A robot's leg swings sideways in a cradle that is held at both ends. Behind is a drive with its own bearing, which also fixes the cradle fore and aft. In front is a ball bearing, 15 × 28 × 7 mm, bonded into the pelvis. Please design the journal that joins the cradle to this front bearing.

Datum: the cradle's front face, x forward. On the axis the cradle has a 15 mm locating bore, 2 mm deep, with an M6 thread behind it. The bearing lies from x 3 to x 10.

Radial load: half the robot's weight on one leg, 0.3 kN, plus 150 N m of hip torque over 125 mm between the bearings, 1.2 kN. That makes 1.5 kN. The bearing must be free to slide on the journal. When a leg is changed, the journal comes out forwards while the pelvis stays whole. Dry rooms, 200 a year.

The drive already fixes the axis lengthwise, so this journal must not do it again. It is 14.98 mm in the bearing's 15 mm bore and slides. Its 19 mm head stays 0.5 mm clear of the bearing.

It is turned from 42CrMo4 bar and zinc-plated. The end enters the cradle's bore by 2 mm and is centred there. One M6 screw through the middle clamps it, so it comes out forwards with a single key. The screw's head sinks into an 11 mm counterbore and does not stick out.

The load acts 6.5 mm in front of the cradle's face: 1,500 N × 6.5 mm = 9.8 N m. The root, 15 mm outside with a 6.6 mm hole, has a section modulus of 319 mm³ and sees 31 MPa.

The part in build123d (millimetres):

```python
"""Hip pin. The front bearing floats on it, as the drive's own bearing locates the axis; it is unscrewed when a leg is changed.

z runs forward, like the brief's x; z = 0 is the back of the head, 10.5 mm in front of the cradle's face.
"""

import math
from dataclasses import dataclass, replace
from build123d import *

LEAD_IN = 0.5
X = Vector(1, 0, 0)
Z = Vector(0, 0, 1)
HERE = Location()


def spot(at, z=Z, x=None):
    """A place at a point, with its own z and x directions."""
    return Location(Plane(at, x_dir=x, z_dir=z))


def closed(runs):
    """The face inside a chain of corners (one point) and arcs (three points), joined by straight lines."""
    edges = []
    for run, following in zip(runs, runs[1:] + runs[:1]):
        if len(run) == 3:
            edges.append(Edge.make_three_point_arc(*run))
        if (following[0] - run[-1]).length > 1e-6:
            edges.append(Edge.make_line(run[-1], following[0]))
    return Face(Wire(edges))


def outline(*corners):
    """A polygon through corners (u, v), or (u, v, radius) where it is rounded."""
    points, runs = [Vector(*c[:2]) for c in corners], []
    for k, (p, corner) in enumerate(zip(points, corners)):
        if len(corner) < 3 or not corner[2]:
            runs.append([p])
            continue
        back, on = (points[k - 1] - p).normalized(), (points[(k + 1) % len(points)] - p).normalized()
        half, r = math.acos(back.dot(on)) / 2, corner[2]
        runs.append([p + back * r / math.tan(half), p + (back + on).normalized() * (r / math.sin(half) - r), p + on * r / math.tan(half)])
    return closed(runs)


def chamfered(profile):
    """A turned profile of corners (diameter, z) or (diameter, z, chamfer), as points (radius, z)."""
    points, out = [Vector(c[0] / 2, c[1]) for c in profile], []
    for k, (p, corner) in enumerate(zip(points, profile)):
        ends = [p + (q - p).normalized() * corner[2] for q in (points[k - 1], points[(k + 1) % len(points)])] if len(corner) > 2 else [p]
        out += [(e.X, e.Y) for e in ends]
    return out


def half_section(profile):
    return outline(*chamfered(profile)).moved(Plane.XZ.location)


def turn(profile, place=HERE):
    revolve(half_section(profile).moved(place), Axis.Z.located(place))


THREADS = {2: (0.4, 1.6, 2.4, 4.3, 3.8, 1.5), 2.5: (0.45, 2.05, 2.9, 5, 4.5, 2), 3: (0.5, 2.5, 3.4, 6, 5.5, 2.5),
           4: (0.7, 3.3, 4.5, 8, 7, 3), 5: (0.8, 4.2, 5.5, 9.5, 8.5, 4), 6: (1, 5, 6.6, 11, 10, 5),
           8: (1.25, 6.8, 9, 15, 13, 6), 10: (1.5, 8.5, 11, 18, 16, 8), 22: (1, 21, 22.4),
           2.2: (0.8, 1.7, 2.6, 4.8, 4.2, 0), 2.9: (1.1, 2.3, 3.4, 6.5, 5.5, 0)}


@dataclass(frozen=True)
class Screws:
    """A set of like screws. Each place lies on the face between the two pieces, its z toward the head; grip is what the head clamps."""
    size: float
    length: float
    grip: float
    places: tuple

    def at(self, place):
        return replace(self, places=tuple(place * p for p in self.places))

    @property
    def forming(self):
        return not THREADS[self.size][5]

    @property
    def depth(self):
        return math.ceil(self.length - self.grip + 1.5 * THREADS[self.size][0])

    @property
    def threads(self):
        """The tapped holes, as a bought unit lists them."""
        return [thread(False, self.size, p.position, (p * Pos(0, 0, -self.depth)).position) for p in self.places]


def triple(v):
    return [round(c, 4) for c in Vector(v)]


def thread(male, size, start, end):
    return {"male": male, "d": size, "pitch": THREADS[size][0], "from": triple(start), "to": triple(end)}


def screws(size, length, grip, way, points):
    return Screws(size, length, grip, tuple(spot(p, way) for p in points))


CRADLE_FRONT = 55
AXLE, HIP_SPIGOT = 15, 2  # the journal's nominal diameter, and how far it enters the cradle
HIP_PIN_SCREW = screws(6, 12, 5.5, X, [(CRADLE_FRONT - HIP_SPIGOT, 0, 0)])
HIP_PIN_HEAD = 10.5  # from the cradle
HIP_PIN_END = -HIP_PIN_HEAD - HIP_SPIGOT
HIP_PIN = [(11, 1.5, 0.3), (19, 1.5, LEAD_IN), (19, 0), (AXLE - 0.02, 0), (AXLE - 0.02, HIP_PIN_END, 0.3), (6.6, HIP_PIN_END),
           (6.6, HIP_PIN_END + HIP_PIN_SCREW.grip), (11, HIP_PIN_END + HIP_PIN_SCREW.grip)]

with BuildPart() as part:
    turn(HIP_PIN)

result = part.part
```
